- When opening air arrives, this piston pushes a sprung hook aside and so unlocks a vacuum valve's gate.
- Heights are from the underside of the cylinder block, upward.
- Bore: 30 mm, anodised aluminium, closed at 64.2 mm. Below 30.7 mm it widens to 32 mm.
- Air enters through a 4.2 mm hole in the closed end, 9 mm off the axis.
- Hook: hardened steel, 8 mm wide, with a rounded nose that slides a little on the piston. It touches at 24.7 mm when locked and at 11.4 mm when clear. The contact's middle is up to 7.8 mm off the axis.
- The hook needs 103 N, and must move at about 0.2 MPa; supply up to 0.6 MPa.
- Bought seal: O-ring 25×2.5 mm, greased.
- 400 a year, working below 60 °C.

The hook pushes back off-centre and rubs on the end face, so the piston is turned from CuSn12 bronze, which slides well on both the hard steel and the anodised bore. It needs no separate guide band.

It is 29.9 mm across and 38 mm long. At the end of its 13.3 mm travel, 18 mm still runs in the bore to resist tipping.

A boss 10 mm wide and 1.5 mm high rests on the bore's closed end. Without it, the flat top could cover the air hole, and 0.6 MPa on that 14 mm² gives only 8 N. With the gap, air reaches the whole face: 707 mm² × 0.2 MPa = 141 N, against the 103 N the hook needs. The other 38 N is for friction. The off-centre push presses the piston on the bore at both ends of its 18 mm guide, with 103 N × 7.8 / 18 = 45 N each; at a friction coefficient of 0.15 that takes about 13 N. Some 25 N is left for seal friction, still to be tested.

The seal's groove starts 31 mm up, so the seal stays 11.7 mm inside the bore at full travel. Its 25.6 mm root squeezes the cord 0.3 mm, or 12%.

The part in OpenSCAD (millimetres):

```openscad
// Lock piston. Z = 0 is its lower face, where the hook touches;
// when locked, this lies 24.7 mm above the cylinder block's underside.

$fn = 96;

plunger_d = 29.9;
plunger_h = 38;
plunger_boss = [10, 1.5];            // diameter, height
plunger_groove = [25.6, 31, 3.3];    // root diameter, start, width

plunger_profile = [
    [plunger_d - 1, 0],
    [plunger_d, 0.5],
    [plunger_d, plunger_h - 0.5],
    [plunger_d - 1, plunger_h],
    [plunger_boss[0], plunger_h],
    [plunger_boss[0], plunger_h + plunger_boss[1]]
];

// A round piece from its [diameter, z] outline.
module turned(profile) {
    rotate_extrude()
        polygon([for (p = profile) [p[0] / 2, p[1]]]);
}

module ring(inner, outer, height, z = 0) {
    turned([[inner, z], [outer, z], [outer, z + height], [inner, z + height]]);
}

module groove(root, start, width) {
    ring(root, plunger_d + 2, width, start);
}

difference() {
    turned(concat([[0, 0]], plunger_profile, [[0, plunger_h + plunger_boss[1]]]));
    groove(plunger_groove[0], plunger_groove[1], plunger_groove[2]);
}
```
